This is the spine of a vacuum pad: it hangs from a bracket, carries the cup's holder and feeds air to a side outlet that turns round it. Heights are from the face that presses on the holder's gasket, upward positive.

- Holder: top at −0.5 mm, M5 × 0.8 thread 4.8 mm deep, tightened to 1.5 N m. The gasket's bore is 4.2 mm.
- Outlet sleeve: from 0.15 to 14.8 mm. Bore 6.6 mm from 1.1 to 1.6, 7.05 mm from 2.2 to 5.0, about 8 mm round the port at 8.3, and 8.05 mm from 10.8 to 14.0. It is pushed on from below, must turn freely and seal, and may be pulled down with 40 N.
- Seals: O-rings 5.5 × 1 and 6.5 × 1 mm.
- Bracket: at 30 mm at most, with an M5 screw projecting 5 mm. The mount must not leak vacuum.
- Spanner: 10 mm.
- Air at −60 kPa.
- 10,000 a year.

One 10 mm hexagon bar gives the spanner flats and every turned diameter, so the stem is turned from brass, cross drilled and nickel plated.

Lands of 6.9 and 7.9 mm run in the sleeve with 0.075 mm a side. Grooves with 5.5 and 6.5 mm floors leave 0.775 mm for each 1 mm cord, a squeeze of 22 %. Between them a 5.7 mm waist and a 2 mm cross hole pass air at any angle.

A 9.7 mm collar stops the sleeve above. Near the foot a 6.9 mm ridge catches its 6.6 mm lip; 40 N on 3.2 mm² is 13 MPa, if evenly spread.

The spigot is 4.1 mm long, with a 4 mm relief that holds the gasket. Tightening pulls with about 1,500 N. Its neck, bored 1.8 mm, has 10 mm², so it carries 150 MPa.

The hexagon ends at 25 mm. Its M5 thread is 6 mm deep and blind, with 7 mm of solid brass above the air bore.

The part in OpenSCAD (millimetres):

```openscad
// Female stem.

$fn = 96;
eps = 0.01;

// M5, ISO metric coarse
THREAD_D = 5;
THREAD_PITCH = 0.8;
THREAD_NECK = 4;  // relief at the root of a male thread

EDGE = 0.2;
DRILL_POINT = 140;
TAP_LEAD = 1.5;  // pitches of drilled hole under a tap
SPIGOT_L = 4.1;  // M5 pneumatic stud end: 0.6 d of thread, which is stronger than its neck
RELIEF_L = 1.3;  // the thread runs right out in it
FOOT_D = 6.4;  // also the floor of the groove for the sleeve's lip
RIDGE_L = 1;  // the foot swells to a ridge, over which the sleeve's lip snaps for good
LIP_GROOVE_W = 1.3;
LEAD = 20;  // degrees, of the cones that lead seals and snaps in
LANDS = [6.9, 7.9];  // stepped, so that the lower O-ring passes the port's edge untouched
GROOVE_W = 1.4;
GROOVE_Z = [4, 12.6];
RING_BORES = [5.5, 6.5];  // also the grooves' floors
RING_CORD = 1;
WAIST_D = 5.7;
WAIST_L = 5;
STEM_BORE = 1.8;  // leaves the spigot's neck at 0.6 of yield when tightened to 1.5 N m
CROSS_HOLE = 2;
PORT_Z = 8.3;
BORE_Z = PORT_Z + CROSS_HOLE / 2 + EDGE;
COLLAR_Z = 14.9;
COLLAR_D = 9.7;
HEX_Z = 16.1;
HEX_AF = 10;
STEM_H = 25;
HEX_CHAMFER = 30;
CROWN_D = 9.9;
MOUNT_TAP = 6;
MOUNT_SINK = 5.6;

function corner_radius(flats) = flats / sqrt(3);

// Radius to which the chamfer cones run, just clear of the hexagon's corners
BLANK_R = corner_radius(HEX_AF) + 0.5;

// Height of the cone that runs from a face's circle out to the blank's radius
function hex_chamfer_h(face_d) = (BLANK_R - face_d / 2) * tan(HEX_CHAMFER);

// [radius, z] from the spigot's tip to the hexagon's lower chamfer
function shank_outline() =
    let (
        lead = (THREAD_D - THREAD_NECK) / 2,
        foot = FOOT_D / 2,
        lower = LANDS[0] / 2,
        upper = LANDS[1] / 2,
        waist = WAIST_D / 2,
        floor_z = PORT_Z - WAIST_L / 2,
        roof_z = PORT_Z + WAIST_L / 2
    ) [
        [THREAD_NECK / 2, -SPIGOT_L],
        [THREAD_D / 2, lead - SPIGOT_L],
        [THREAD_D / 2, -RELIEF_L],
        [THREAD_NECK / 2, -RELIEF_L],
        [THREAD_NECK / 2, 0],
        [foot, 0],
        [lower, (lower - foot) / tan(LEAD)],
        [lower, floor_z],
        [waist, floor_z],
        [waist, roof_z],
        [lower, roof_z],
        [upper, roof_z + upper - lower],
        [upper, COLLAR_Z],
        [COLLAR_D / 2, COLLAR_Z],
        [COLLAR_D / 2, HEX_Z],
        [BLANK_R, HEX_Z + hex_chamfer_h(COLLAR_D)]
    ];

// [radius, z] of the hexagon's top chamfer
function crown_outline() = [
    [BLANK_R, STEM_H - hex_chamfer_h(CROWN_D)],
    [CROWN_D / 2, STEM_H]
];

// The half section of a blind, countersunk, tapped hole.
module tapped_hole(top, depth, sink) {
    core = (THREAD_D - THREAD_PITCH) / 2;
    drilled = top - depth - TAP_LEAD * THREAD_PITCH;
    polygon([
        [0, top + eps],
        [sink / 2, top + eps],
        [sink / 2, top],
        [THREAD_D / 2, top - (sink - THREAD_D) / 2],
        [THREAD_D / 2, top - depth],
        [core, top - depth],
        [core, drilled],
        [0, drilled - core / tan(DRILL_POINT / 2)]
    ]);
}

// The half section of the air bore.
module air_bore() {
    polygon([
        [0, -SPIGOT_L - eps],
        [STEM_BORE / 2, -SPIGOT_L - eps],
        [STEM_BORE / 2, BORE_Z],
        [0, BORE_Z + STEM_BORE / 2 / tan(DRILL_POINT / 2)]
    ]);
}

module half_section() {
    difference() {
        polygon(concat([[0, -SPIGOT_L]], shank_outline(), crown_outline(), [[0, STEM_H]]));
        // O-ring grooves
        for (i = [0, 1])
            translate([RING_BORES[i] / 2, GROOVE_Z[i] - GROOVE_W / 2])
                square([2 * RING_CORD, GROOVE_W]);
        // Groove behind the retaining ridge
        translate([FOOT_D / 2, RIDGE_L])
            square([LANDS[0] - FOOT_D, LIP_GROOVE_W]);
        air_bore();
        tapped_hole(STEM_H, MOUNT_TAP, MOUNT_SINK);
    }
}

difference() {
    intersection() {
        rotate_extrude() half_section();
        translate([0, 0, -SPIGOT_L - 1])
            cylinder(r = corner_radius(HEX_AF), h = SPIGOT_L + STEM_H + 2, $fn = 6);
    }
    // Cross hole
    translate([0, 0, PORT_Z])
        rotate([90, 0, 0])
            cylinder(d = CROSS_HOLE, h = 2 * WAIST_D, center = true);
}
```
